Owners lift a pool robot by a cord of up to 3.5 mm, knotted under this lid on top of its head, and a jerk can reach 200 N straight up. Plan positions are from the cord's axis, heights from the two front screw bosses. These stand at (±21.4, -32.7); the rear pair is at (±11.3, 24.6), 7 mm lower; all take 2.9 mm screws.

Under the lid lies a rotary switch disc, 41.4 mm across, centred at (0, -21), its top at -2.3 mm. Two things on it stand higher and turn with it: a magnet's boss, 11 mm across and 11.5 mm from the disc's centre, rises to -0.3 mm and swings from the -x side to 12° short of straight ahead; a rib, 11 to 19.7 mm from the centre, rises to -1.5 mm and swings from straight ahead 78° toward +x. It turns on an 8 mm post that ends at +2.9 mm, and the lid must trap it and squeeze a 2 mm thick friction ring on its hub, at -0.1 mm, to 1.6 mm. The disc's lever, 3.4 mm thick, stands 18 to 27.5 mm from the disc's centre, rises to +9.5 mm and swings 39° to each side of straight ahead; the lid's front edge must keep clear of it. At the back the disc is cut away beyond a radius of 17.5 mm, to make room for the knot.

The lid rests on the four bosses, inside a fence that stands 0.7 to 2 mm outside its sides; only its two front tips touch the fence. The fence's top is curved front to back, radius 172 mm, highest at +4 mm. Behind, a soft cap's strap, 5 x 1.6 mm, must be tethered so that it can slide; it has a 3.6 mm neck with a 5 mm snap-in foot for this. Sun, chlorine; 30,000 a year.

The jerk decides the underside. The knot bears on a 10 mm boss round the cord's hole; a cross rib leads its pull to two beams, 3 mm wide, that run from front to rear screws. The rear screws take about 57 N each, the front ones 43 N.

At the switch disc's rear edge the beams may reach down only to -1.8 mm, 0.5 mm clear of it; further forward they stay higher, to clear the disc's rib, and one passes 0.8 mm beside the magnet's boss; behind the disc they go deeper. The beams are therefore weakest at the disc's rear edge: 1,190 N mm per beam on a T about 7.7 mm deep, or some 29 MPa. The cross rib is the weakest of all: at the boss's edge, 10.6 mm from a beam, half the pull puts 1,060 N mm on a T only 6.9 mm deep, or some 33 MPa (15 mm of skin counted in each T). ASA stands that for a jerk, and it stands the sun.

Over the front bosses the beams' lower edge stays at +0.1 mm as far back as y = -29, and slopes only from there. If it sloped from its front end, it would run up to 0.13 mm into the tops of these bosses.

The skin is 3 mm thick and follows the fence's curve. A round face over the switch's hub presses the friction ring, with a bore for the post. A shallow channel with a slot, 4 mm wide, takes the cap's strap. Screw heads sink into 6.4 mm recesses with rounded mouths. All of it draws up or down, so the mould needs no slides.

The part in CadQuery (millimetres):

```python
"""Top plate. x and y count from the cord's axis, but z from the ground: the front screw bosses' tops are at z = 281.5."""

import math
import cadquery as cq

DRAFT = 0.75
CLEAR_D = 3.3
DRAG_GAP = 1.6
DRAG_FACE_D = 13.4
RUN_PLAY = 0.3
STEM_D = 8
LID = (-25, 288.5, 175)  # crest y, crest z, radius
LID_THICK = 3
PLATE = [(0, -31.4, 70), (14.4, -34, 1), (21.5, -39, 1), (28, -36, 1), (24.5, 6, 120), (14.5, 36, 6)]
PLATE_SCREWS = {(21.4, -32.7): 283.5, (11.3, 24.6): 276.5}  # place: height of the head's seat
PLATE_BORE, PLATE_SEAT, PLATE_MOUTH_R = 6.4, 2, 0.9
CORD_D, CHANNEL, STRAP_SLOT = 4, (9, 4, 1.8), (4, 4.8, 18)
CORD_BOSS, PLATE_BEAM = (10, 279.7), [(-33, 281.6), (-29, 281.6), (-5, 279.7), (1, 275.6), (24, 274.8)]  # diameter and underside; the beams' lower edges, level over the front bosses
SWITCH_Y = -21
SWITCH_HUB_Z = 281.4


def tan(degrees):
    return math.tan(math.radians(degrees))


def mirrored(half):
    """The whole outline from its right half."""
    return half + [(-u, v, r) for u, v, r in reversed(half) if u]


def box(u0, u1, v0, v1, r=0):
    return [(u0, v0, r), (u1, v0, r), (u1, v1, r), (u0, v1, r)]


def outset(outline, by):
    """The counterclockwise outline with every side moved outward."""
    corners = [cq.Vector(u, v, 0) for u, v, _ in outline]
    moved = []
    for k, (_, _, r) in enumerate(outline):
        a = (corners[k] - corners[k - 1]).normalized()
        b = (corners[(k + 1) % len(corners)] - corners[k]).normalized()
        sine = a.cross(b).z
        corner = corners[k] + (a - b) * (by / sine)
        moved.append((corner.x, corner.y, r + math.copysign(1, sine) * by if r else 0))
    return moved


def wire(outline, z):
    """The outline at a height, with its corners rounded."""
    corners = [cq.Vector(u, v, z) for u, v, _ in outline]
    bends = []
    for k, (_, _, r) in enumerate(outline):
        at = corners[k]
        back = (corners[k - 1] - at).normalized()
        on = (corners[(k + 1) % len(corners)] - at).normalized()
        half = back.getAngle(on) / 2
        run = r / math.tan(half)
        middle = at + (back + on).normalized() * (r / math.sin(half) - r) if r else at
        bends.append((at + back * run, middle, at + on * run))
    edges = []
    for k, bend in enumerate(bends):
        edges.append(cq.Edge.makeLine(bends[k - 1][2], bend[0]))
        if outline[k][2]:
            edges.append(cq.Edge.makeThreePointArc(*bend))
    return cq.Wire.assembleEdges(edges)


def prism(outline, start, end, draft=DRAFT):
    """An extrusion from start to end that widens by its draft."""
    levels = sorted([(start, outline), (end, outset(outline, abs(end - start) * tan(draft)))])
    return cq.Workplane(obj=cq.Solid.makeLoft([wire(level, z) for z, level in levels], True))


def peg(d, start, end, at=(0, 0), draft=DRAFT):
    """A round boss or core pin, d across at its start, that widens upward by its draft."""
    length = end - start
    return cq.Workplane(
        obj=cq.Solid.makeCone(d / 2, d / 2 + length * tan(draft), length, cq.Vector(*at, start), cq.Vector(0, 0, 1))
    )


def barrel(roof, less=0):
    """All that lies under a roof which is curved from front to back, or so much lower."""
    y, top, radius = roof
    return cq.Workplane("YZ", origin=(-100, y, top - radius)).circle(radius - less).extrude(200)


def height_of(roof, y, less=0):
    crest, top, radius = roof
    return top - radius + math.sqrt((radius - less) ** 2 - (y - crest) ** 2)


PLATE_PLACES = [((side * x, y), seat) for (x, y), seat in PLATE_SCREWS.items() for side in (1, -1)]

top = LID[1]
width, start, depth = CHANNEL
channel = box(-width / 2, width / 2, start, 50, 1)
slot = box(-STRAP_SLOT[0] / 2, STRAP_SLOT[0] / 2, *STRAP_SLOT[1:], 0.8)
(boss_d, boss_z), web = CORD_BOSS, 1.5
under_roof = barrel(LID, 1)

# The curved lid, thicker under the strap's channel; its blank stands 1 mm above the crest
channel_floor = prism(box(-width / 2 - 1.6, width / 2 + 1.6, start - 1.6, 50, 1), 268, top).cut(barrel(LID, LID_THICK + 0.8))
plate = (
    prism(outset(mirrored(PLATE), -tan(DRAFT)), top + 1, 268)
    .intersect(barrel(LID))
    .cut(barrel(LID, LID_THICK).cut(channel_floor))
)

# The cord's knot bears on a boss; a cross rib and two beams carry its pull to the four screws
(front_x, front_y), (rear_x, rear_y) = PLATE_SCREWS
beam = (
    prism([(front_x + web, front_y, 0), (rear_x + web, rear_y, 0), (rear_x - web, rear_y, 0), (front_x - web, front_y, 0)], top, 268, -0.6)
    .intersect(
        cq.Workplane("YZ", origin=(-100, 0, 0))
        .polyline(PLATE_BEAM + [(PLATE_BEAM[-1][0], top), (PLATE_BEAM[0][0], top)])
        .close()
        .extrude(200)
    )
    .intersect(under_roof)
)
plate = plate.union(beam).union(beam.mirror("YZ"))

cross_rib = prism(box(-16, 16, -web + 0.1, web - 0.1), boss_z + 0.1, top, 0.6)
plate = plate.union(peg(boss_d, boss_z, top).union(cross_rib).intersect(under_roof))

for at, seat in PLATE_PLACES:
    plate = plate.union(peg(PLATE_BORE + 3, seat - PLATE_SEAT, top, at).intersect(under_roof))

plate = plate.union(
    peg(DRAG_FACE_D, SWITCH_HUB_Z + DRAG_GAP, top - 1.5, (0, SWITCH_Y))
    .cut(peg(STEM_D + RUN_PLAY, SWITCH_HUB_Z, top, (0, SWITCH_Y), -DRAFT))
)

plate = (
    plate.cut(prism(channel, 270, top).cut(barrel(LID, depth)))
    .cut(prism(slot, 270, top))
    .cut(peg(CORD_D, boss_z, top + 1))
    .cut(peg(CORD_D, height_of(LID, 0, 0.9), top, draft=45))
)

for at, seat in PLATE_PLACES:
    clearance = cq.Workplane("XY", origin=(*at, seat - PLATE_SEAT)).circle(CLEAR_D / 2).extrude(PLATE_SEAT)
    plate = plate.cut(peg(PLATE_BORE, seat, top + 1, at, 2)).cut(clearance)


def at_mouth(edge):
    """Whether an edge is the mouth of a screw's bore in the lid."""
    x, y, z = edge.Center().toTuple()
    return any(
        math.dist((x, y), at) < PLATE_BORE * 0.6 and abs(z - height_of(LID, at[1])) < 0.5
        for at, _ in PLATE_PLACES
    )


result = plate.edges().filter(at_mouth).fillet(PLATE_MOUTH_R)
```
